Design the arm that backs up the top clamp of a pallet changer. The clamp is a 6 mm plate, 740 mm wide and 1,090 mm deep, pressed down on the goods by two such arms, 440 mm apart between centres.

Measured from the plate's rear edge:
- the arm starts at 0 and butts against a 60 mm square cross tube whose rear face is at 1,030 mm;
- a 20 mm thick upright carrier plate, central on the arm, is welded to its rear end and along its top from 0 to 250 mm, 60 mm above the clamp plate;
- a 60 mm square tie between the arms meets its inner side at 545 mm.

The clamp yields at 9.4 kN. All of it may act at the front edge, half on each arm. Eighty are needed a year.

The critical section is where the carrier plate stops, 250 mm from the rear. The front edge is 840 mm further on, so 4.7 kN gives 3.9 kN m. The carrier's seat fixes the height at 60 mm, which leaves width and wall to choose.

A 60 × 60 × 5 mm tube would reach about 235 MPa. I take 100 × 60 × 5 mm in S355, laid flat, which brings it down to about 150 MPa. The extra width also supports more of the thin clamp plate.

The arm is a plain length of 1,030 mm, sawn square at both ends so that it butts against the cross tube in front and the carrier behind. It needs no drilling, since all its joints are welds. Painting follows once the clamp frame is complete.

The part in build123d (millimetres):

```python
"""Clamp arm, along z about its middle: its rear end is at z = -515, its width lies along x and its height along y."""

import math
from collections import namedtuple
from build123d import *

Section = namedtuple("Section", "kind w h wall", defaults=[0])
Cut = namedtuple("Cut", "section length start end", defaults=[0, 0])  # centre-line length, mitres in degrees
UP = (0, 0, 1)
BAR = Section("box", 60, 60, 5)
SUNK_HEAD = 17.9  # ISO 10642 M8
DRILL_POINT = 0.3  # height of a 118 degree point, in diameters
LEAD_IN = 0.5
CLAMP_FRONT = -1320
CLAMP_BACK = -230
CLAMP_ARM = Cut(Section("box", 100, 60, 5), CLAMP_BACK - CLAMP_FRONT - BAR.w)


def at(origin, z_dir=UP, x_dir=None):
    return Location(Plane(origin, x_dir=x_dir, z_dir=z_dir))


ON_BASE = (Align.CENTER, Align.CENTER, Align.MIN)


def pilot_depth(bore):
    """How deep the tap drill's full diameter goes in a blind hole."""
    return bore.depth + 3 * bore.pitch


def drill(bores):
    """Cuts the holes into the piece that is being built."""
    for bore in bores:
        with Locations(at(bore.at, bore.way)):
            Cylinder(bore.d / 2, bore.depth, align=ON_BASE, mode=Mode.SUBTRACT)
            if bore.kind == "sunk":
                Cone(SUNK_HEAD / 2, 0, SUNK_HEAD / 2, align=ON_BASE, mode=Mode.SUBTRACT)
            if bore.kind == "reamed":
                for z, turn in ((0, 0), (bore.depth, 180)):
                    with Locations(Pos(0, 0, z) * Rot(turn, 0, 0)):
                        Cone(bore.d / 2 + LEAD_IN, bore.d / 2, LEAD_IN, align=ON_BASE, mode=Mode.SUBTRACT)
            if bore.kind == "blind":
                core = bore.d - bore.pitch
                Cylinder(core / 2, pilot_depth(bore), align=ON_BASE, mode=Mode.SUBTRACT)
                with Locations((0, 0, pilot_depth(bore))):
                    Cone(core / 2, 0, DRILL_POINT * core, align=ON_BASE, mode=Mode.SUBTRACT)


def corner_radius(section):
    return 2 * section.wall


cut = CLAMP_ARM
bores = ()
start_bevel = 0

kind, w, h, wall = cut.section
with BuildPart() as piece:
    with BuildSketch():
        if kind == "box":
            RectangleRounded(w, h, corner_radius(cut.section))
            RectangleRounded(w - 2 * wall, h - 2 * wall, corner_radius(cut.section) - wall, mode=Mode.SUBTRACT)
        else:
            Rectangle(w, h)
    extrude(amount=cut.length / 2 + 2 * w, both=True)
    for z, mitre, bevel, keep in ((-cut.length / 2, cut.start, start_bevel, Keep.TOP), (cut.length / 2, cut.end, 0, Keep.BOTTOM)):
        split(bisect_by=Plane((0, 0, z), z_dir=(-math.tan(math.radians(mitre)), -math.tan(math.radians(bevel)), 1)), keep=keep)
    drill(bores)

result = piece.part
```
